We need the corner posts for a stand that holds a full beer tank; there are four per stand, 2,400 a year. Measured from the stand's outer corner, the tank's axis lies 237 mm in along both sides. The post is welded to a hoop round that axis, 315.75 mm in outside radius and 25 mm high, whose top is 767 mm above the foot plate the post stands on. Flat rails 3 mm thick and 25 mm high, flush with the stand's outer faces, butt against it 25 mm from the corner, with their lower edges 25 mm above the plate. Each post carries 700 N, and 1,050 N on test, in a wet brewery that is hosed down.

The post has to meet a round hoop and two rails at right angles, and an angle section does both. In 25 x 25 x 3 mm its toes end where the rails start. Their inner edges lie √(212² + 234²) = 315.75 mm from the tank's axis, so both touch the hoop and can be welded without any fitting.

Strength is ample. The section is 141 mm², so 1,050 N gives 7.4 MPa. Its weakest second moment is about 3,400 mm⁴; even as a post with a free top, 767 mm long, it buckles only at about 3 kN.

It is mild steel S235, sawn square from stock, with no holes or notches. An open section has no hollow to trap water, and the torch and the powder coat reach every face. Coating comes after welding.

CAD program (FreeCAD, mm):

```python
"""Leg."""

import FreeCAD as App
import Part
from FreeCAD import Vector

BAR_W, BAR_T = 25, 3
STAND_H = 770
FOOT_T = 3
LEG_L = STAND_H - FOOT_T

profile = Part.makePolygon([
    Vector(0, 0, 0),
    Vector(BAR_W, 0, 0),
    Vector(BAR_W, BAR_T, 0),
    Vector(BAR_T, BAR_T, 0),
    Vector(BAR_T, BAR_W, 0),
    Vector(0, BAR_W, 0),
    Vector(0, 0, 0),
])
leg = Part.Face(profile).extrude(Vector(0, 0, LEG_L))

result = leg
Part.show(result)
```
